A 2 g servo tilts a drone's camera through 90°. This gear sits on the servo's output and turns the camera's gear at the same speed.

Datum: servo axis; z = 0 at the gears' outer faces, z positive toward the servo.
- Mating gear: 26 teeth, module 0.6 mm, 20° pressure angle, 1.8 mm wide from z = 0, 15.6 mm between axes.
- Servo output: 15-tooth spline, 3.9 mm over the tips and 3.45 mm at the roots, from z 1.1 to z 2.9 mm, with a 1.35 mm hole in its end for a screw.
- A shell wall begins at z 2 mm. The shaft passes through it in a slot 6.6 mm wide.
- Peak torque 0.015 N m, 300° a second, no lubrication.
- The picture must not jump: keep the play between the teeth near 0.1 mm.
- 50,000 a year.

Equal speed and 15.6 mm between axes fix 26 teeth of module 0.6. What is left to choose is the material and the hold on the shaft.

Acetal runs dry against plastic and moulds accurately; at this volume moulding also forms the spline, which cutting each gear would not do cheaply. The tooth load is 15 / 7.8 = 1.9 N. Over a 1.8 mm face that bends the teeth with about 5 MPa, so strength is no issue.

The spline is longer than the space behind the gear, so a 6 mm hub continues 1.1 mm past the teeth into the wall's slot, with 0.3 mm of air each side. The bore is splined for the full 1.8 mm and has a lead-in. A 1.1 mm web closes its outer end, with a 2 mm hole for the screw that holds the gear on.

Each tooth is 0.05 mm thinner than nominal; with a mating gear cut the same way, that gives the pair its 0.1 mm of play. The gate sits in a small well, so its stub stays below the outer face.

The part in FreeCAD (millimetres):

```python
"""Servo gear. The servo's gear: its hub is splined like a horn's, and the horn screw holds it on."""

import math

import FreeCAD as App
import Part
from FreeCAD import Vector

DRAFT = 0.6
CLEAR_D = 2.0
MODULE, TEETH, GEAR_W, GEAR_Y, BACKLASH = 0.6, 26, 1.8, 9.5, 0.05
SPLINE_TEETH, SPLINE_D, SPLINE_ROOT_D, SPLINE_END, HORN_D, HORN_Y = 15, 3.9, 3.45, 10.2, 6, 8.4  # the 15-tooth output of a 2 g servo, and the gear's hub on it
GATE_AT, GATE_WELL = (2.8, -2.8), (3, 0.85)


def polar(r, degrees):
    return r * math.cos(math.radians(degrees)), r * math.sin(math.radians(degrees))


def outline(points):
    """A face of straight sides; a point marked "arc" is the middle of an arc between its neighbours."""
    edges = []
    for a, b, c in zip(points[-1:] + points, points, points[1:] + points[:1]):
        start, middle, stop = (Vector(p[0], p[1], 0) for p in (a, b, c))
        if len(b) > 2:
            edges.append(Part.Arc(start, middle, stop).toShape())
        elif len(c) == 2:
            edges.append(Part.LineSegment(middle, stop).toShape())
    return Part.Face(Part.Wire(edges))


def prism(points, z0, z1):
    """An outline extruded from z0 to z1."""
    return outline(points).translated(Vector(0, 0, z0)).extrude(Vector(0, 0, z1 - z0))


def pin(x, y, d, z0, z1, slope=DRAFT):
    """A round boss or hole that is d across at z0 and narrows toward z1."""
    height = abs(z1 - z0)
    direction = Vector(0, 0, 1 if z1 > z0 else -1)
    if not slope:
        return Part.makeCylinder(d / 2, height, Vector(x, y, z0), direction)
    end_r = d / 2 - height * math.tan(math.radians(slope))
    return Part.makeCone(d / 2, end_r, height, Vector(x, y, z0), direction)


def spline():
    """The serrations of the servo's output."""
    flanks = ((SPLINE_ROOT_D, -0.4), (SPLINE_D, -0.1), (SPLINE_D, 0.1), (SPLINE_ROOT_D, 0.4))
    return [polar(d / 2, 360 * (k + at) / SPLINE_TEETH) for k in range(SPLINE_TEETH) for d, at in flanks]


def gear_blank():
    """Involute spur gear about z, with a tooth on x; z = 0 on its outer face."""
    pitch = MODULE * TEETH / 2
    base, tip, root = pitch * math.cos(math.radians(20)), pitch + MODULE, pitch - 1.25 * MODULE
    involute = lambda r: math.sqrt((r / base) ** 2 - 1) - math.acos(base / r)
    half = lambda r: math.degrees((math.pi * MODULE / 4 - BACKLASH / 2) / pitch + involute(pitch) - involute(max(r, base)))
    points = []
    for k in range(TEETH):
        at = 360 * k / TEETH
        flank = [(root,), (base,), (pitch + 0.05, "arc"), (tip,)]
        points += [(*polar(r, at + s * half(r)), *mark) for s, side in ((-1, flank), (1, flank[::-1])) for r, *mark in side]
    # a well keeps the gate's stub below the outer face
    return prism(points, 0, GEAR_W).cut(pin(*GATE_AT, GATE_WELL[0], 0, GATE_WELL[1], 30))


web, end = GEAR_Y + GEAR_W - SPLINE_END, GEAR_Y + GEAR_W - HORN_Y
gear = gear_blank().fuse(pin(0, 0, HORN_D, GEAR_W, end)).removeSplitter()
gear = gear.cut(prism(spline(), web, end))
gear = gear.cut(pin(0, 0, SPLINE_D + 0.3, end, end - 0.45, 45))
gear = gear.cut(pin(0, 0, CLEAR_D, 0, web, 0))

result = gear.removeSplitter()
Part.show(result)
```
